- Anchors an upright post on the lever of a swinging arm, in either of two positions. The choice sets how far a ram draws that arm in.
- The lever is a 10 mm steel plate. Its two 13.5 mm holes are 34.1 mm apart, and its end is 78 mm wide, with 22 mm of plate beyond the holes' centres.
- The post has a 30 mm round foot and stands on this part. One M12 bolt runs down through it and ends inside the lever's hole; there is no access from below.
- Side load on the post: up to 3.1 kN, 82 mm above its foot.
- Grass, dust and water.
- 300 needed each year.

The bolt can't take a nut below, and 10 mm of lever plate with clearance holes gives it no thread. This pad supplies the thread: 12 mm of S355, one bolt diameter deep, with two M12 holes 34.1 mm apart over those in the lever.

The side load tips the post with 3.1 × 82 = 254 N m. About the edge of a 30 mm foot, that needs 254 / 0.015 = 16.9 kN of clamping, which a tightened M12 gives with ease.

The outline is 34 × 68 mm with 14 mm corners. It supports the whole foot in either position and leaves 11 mm of metal round each thread. It also leaves about 5 mm of lever plate outside it for a fillet weld all round.

The blank is laser cut, drilled and tapped. It is welded on, then coated with its threads masked.

The part in CadQuery (millimetres):

```python
"""Lever pad. Its two threads set how far the ram draws this arm in."""

from math import radians, sin
import cadquery as cq

SIDES = (-1, 1)  # right, left
ARM_POSE = {-1: 2.5, 1: 11}  # degrees outward from straight back
LEVER = 230
LEVER_SPREAD = (ARM_POSE[1] - ARM_POSE[-1]) / 2
LEVER_PAD = (34, 68, 12)

result = (
    cq.Workplane("XY")
    .box(*LEVER_PAD, centered=(True, True, False))
    .edges("|Z")
    .fillet(14)
    .faces(">Z")
    .workplane(origin=(0, 0, LEVER_PAD[2]))
    .pushPoints([(0, s * LEVER * sin(radians(LEVER_SPREAD))) for s in SIDES])
    .hole(12)
)
```
